Please draw a surround that stops a sleeve or cable from knocking a power module's rocker switch to standby. A fingertip must still work the rocker.

Datum: the switch's centre on the outer surface of the module's 1 mm steel face. The switch passes a 13.6 × 9.2 mm opening, long side horizontal, and snaps behind the face. Its bezel, 15 × 10.5 mm, clamps 3 mm in all, the face included. On each short side a barb 4 mm wide sticks out 0.6 mm and must get through. The rocker's highest point is 6.4 mm above the datum.

Room: 13 mm to the right of centre, 18 to the left, 14 up and down. The part sits next to mains wiring, so it has to resist flame. Yearly need: 40,000.

The switch can hold the guard itself: the bezel clamps 3 mm and the face takes 1, so a 2 mm floor under the bezel is trapped without any screw. The floor's opening repeats the 13.6 × 9.2 mm cut-out, with a notch at each short side for the barbs.

From the floor rises a wall to 8.5 mm, 2.1 mm above the rocker's highest point. A flat object laid across the rim can't touch the rocker. Inside, about 20 × 14 mm remains for a fingertip; outside, the guard is 23.2 × 17 mm and stays within the room given.

It is injection moulded in flame-retardant polycarbonate, tough enough for knocks. The mould parts at the flat back. Inner and outer faces lean 1 degree, which brings the wall from about 1.5 mm at the floor to 1.3 mm at the rim.

The model, in FreeCAD:

```python
"""Switch guard."""

import math

import FreeCAD as App
import Part
from FreeCAD import Vector

PLAY = 0.1
SWITCH_CUT = (13.6, 9.2)
GUARD = (23.2, 17, 8.5)
GUARD_WALL = 1.3
GUARD_FLOOR = 2
BARB = (0.6, 4)  # the switch's barbs pass through notches in the guard


def rounded_rect(length, width, radius, z):
    x, y = length / 2 - radius, width / 2 - radius
    arcs = [
        Part.makeCircle(radius, Vector(cx, cy, z), Vector(0, 0, 1), start, start + 90)
        for cx, cy, start in ((x, y, 0), (-x, y, 90), (-x, -y, 180), (x, -y, 270))
    ]
    edges = []
    for arc, following in zip(arcs, arcs[1:] + arcs[:1]):
        side = Part.makeLine(
            arc.valueAt(arc.LastParameter),
            following.valueAt(following.FirstParameter),
        )
        edges += [arc, side]
    return Part.Wire(edges)


def tapered_block(length, width, radius, z, height, taper):
    inset = height * math.tan(math.radians(taper))
    bottom = rounded_rect(length, width, radius, z)
    top = rounded_rect(
        length - 2 * inset, width - 2 * inset, radius - inset, z + height
    )
    return Part.makeLoft([bottom, top], True, True)


def centred_box(length, width, height):
    return Part.makeBox(length, width, height, Vector(-length / 2, -width / 2, 0))


pocket = tapered_block(
    *[size - 2.4 * GUARD_WALL for size in GUARD[:2]], 0.4, GUARD_FLOOR, GUARD[2], -1
)
pocket_floor = min(pocket.Faces, key=lambda face: face.CenterOfMass.z)
pocket = pocket.makeFillet(0.3, pocket_floor.Edges)

guard = tapered_block(*GUARD[:2], 1.8, 0, GUARD[2], 1)
guard = guard.cut(pocket)
guard = guard.cut(centred_box(*SWITCH_CUT, GUARD_FLOOR))
guard = guard.cut(
    centred_box(SWITCH_CUT[0] + 2 * BARB[0], BARB[1] + 4 * PLAY, GUARD_FLOOR)
)

result = guard
Part.show(result)
```
